- Guards a robot's shoulder motor against knocks. The motor is sealed itself, so the cover need not be.
- Datum: the motor's axis and its mounting face; u across, v up.
- Motor: 174 mm square flange, body 172 mm across and 205 mm long, then an encoder of 90 mm diameter out to 250 mm. Both plugs point down, and their leads come from below.
- Fixing points: M6 threads in bosses level with the mounting face, at (±118,-50) and (±118,60).
- A hollow casting lies below the motor, its top open and at v = -104. The motor's leads, up to 12 mm thick, rise through it. A 12 mm blend joins that top to the wall that carries the bosses, 3 mm behind the mounting face.
- Workshop dust and splashes; 1,200 a year.

With a sealed motor this is only a shell, and I leave it open at the bottom. It ends at v = -98, 6 mm above the casting below, and still 2 mm above the casting's blend at the flange. Leads enter freely through the casting's open top, and water runs out.

A deep shell with a stepped back suits a sand casting in A356, with 5 mm walls that taper toward the back so that the pattern draws. The main crown stands 2 mm clear of the motor's back. Carrying that depth over the whole cover to clear the encoder would make it 45 mm deeper everywhere, so only a narrow hood goes on to 257 mm. It clears the encoder by 2 mm behind and 3 mm at the sides, and narrows downward, where there is only the plug.

A 7 mm flange runs round the other three sides. Only its rim is milled, and four 6.6 mm holes take the screws.

The model, in CadQuery:

```python
"""Turret motor cover, drawn in its place on the robot: x = u - 150, z = v + 565.

The motor's mounting face is at y = 22, and the motor's back points to +y.
"""

from math import sin, tan
import cadquery as cq


def mirrored(half):
    """An outline or pattern and its mirror image, with the first coordinate turned round."""
    return [*half, *[(-p[0], *p[1:]) for p in half[::-1]]]


def moved(points, by):
    return [(p[0] + by[0], p[1] + by[1], *p[2:]) for p in points]


SHOULDER = (-150, 565)  # the motor's axis in x and z, from the middle of the robot's base, at the floor
SCREW_CLEARANCE = 6.6  # M6
CHEEK_BACK = 22
FLANGE_TOP = 29
CROWN_TOP = 234
# outlines in x and z, with corner radii
FOOT = [(-236, 440, 10), (-40, 440, 10), (-40, 681, 10), (-262, 681, 10), (-262, 488, 20)]
CROWN = [(-200, 440, 10), (-48, 440, 10), (-48, 675, 10), (-244, 675, 10), (-244, 521, 20)]  # its crown and front wall stand clear of the motor's back
TURRET_COVER_FOOT = 467
ENCODER_HOOD = moved(mirrored([(18, -125), (53, -20, 50), (53, 53, 45)]), SHOULDER)  # it narrows toward the plug
ENCODER_HOOD_TOP = 279
TURRET_COVER_SCREWS = moved(mirrored([(118, -50), (118, 60)]), SHOULDER)
COVER_WALL = 5
COVER_FLANGE = 15


def outline(at, points):
    """A wire at y = at through the corners, rounded where they carry a radius."""
    corners = []
    for before, here, after in zip([points[-1], *points], points, [*points[1:], points[0]]):
        p, r = cq.Vector(*here[:2]), here[2] if len(here) > 2 else 0
        if r:
            a = (cq.Vector(*before[:2]) - p).normalized()
            b = (cq.Vector(*after[:2]) - p).normalized()
            half = a.getAngle(b) / 2
            arc = [p + a * (r / tan(half)), p + (a + b).normalized() * (r / sin(half) - r), p + b * (r / tan(half))]
        else:
            arc = [p]
        corners.append([(q.x, q.y) for q in arc])

    wire = cq.Workplane("XZ", origin=(0, at, 0)).moveTo(*corners[0][0])
    for i, corner in enumerate(corners):
        if i:
            wire = wire.lineTo(*corner[0])
        if len(corner) > 1:
            wire = wire.threePointArc(corner[1], corner[2])
    return wire.close()


def inset(points, by):
    """The convex, counter-clockwise outline, smaller all round."""
    out = []
    for before, here, after in zip([points[-1], *points], points, [*points[1:], points[0]]):
        p, r = cq.Vector(*here[:2]), here[2] if len(here) > 2 else 0
        a = (p - cq.Vector(*before[:2])).normalized()
        b = (cq.Vector(*after[:2]) - p).normalized()
        q = p + cq.Vector(-a.y - b.y, a.x + b.x) * (by / (1 + a.dot(b)))
        out.append((q.x, q.y, r - by if r else 0))
    return out


def blend(start, foot, end, crown, edge):
    """Lofts between two outlines along y; edge rounds the far end."""
    body = cq.Solid.makeLoft([outline(start, foot).val(), outline(end, crown).val()], True)
    return cq.Workplane(obj=body).faces(">Y").edges().fillet(edge)


# a flanged cover
cover = (
    outline(CHEEK_BACK, inset(FOOT, -COVER_FLANGE))
    .extrude(CHEEK_BACK - FLANGE_TOP)
    .faces(">Y").edges().fillet(1.5)
    .union(blend(FLANGE_TOP - 1, FOOT, CROWN_TOP, CROWN, 6))
)
flange = cover.faces().filter(lambda f: len(f.innerWires()) > 0).val()
cover = cover.newObject(flange.innerWires()[0].Edges()).fillet(2)
cover = cover.cut(
    blend(CHEEK_BACK - 1, inset(FOOT, COVER_WALL), CROWN_TOP - COVER_WALL, inset(CROWN, COVER_WALL), 2.5)
)

# the encoder's hood, outside and inside
hood, hollow = [
    blend(CROWN_TOP - 2 - wall, inset(ENCODER_HOOD, wall - 2), ENCODER_HOOD_TOP - wall, inset(ENCODER_HOOD, wall), 8 - wall)
    for wall in (0, COVER_WALL)
]
cover = cover.union(hood).cut(hollow)

# open at the foot
cover = cover.cut(
    cq.Workplane("XY", origin=(-300, 0, 400)).box(300, 300, TURRET_COVER_FOOT - 400, centered=False)
)

# through holes
screws = (
    cq.Workplane("XZ", origin=(0, CHEEK_BACK, 0))
    .pushPoints(TURRET_COVER_SCREWS)
    .circle(SCREW_CLEARANCE / 2)
    .extrude(10, both=True)
)
result = cover.cut(screws)
```
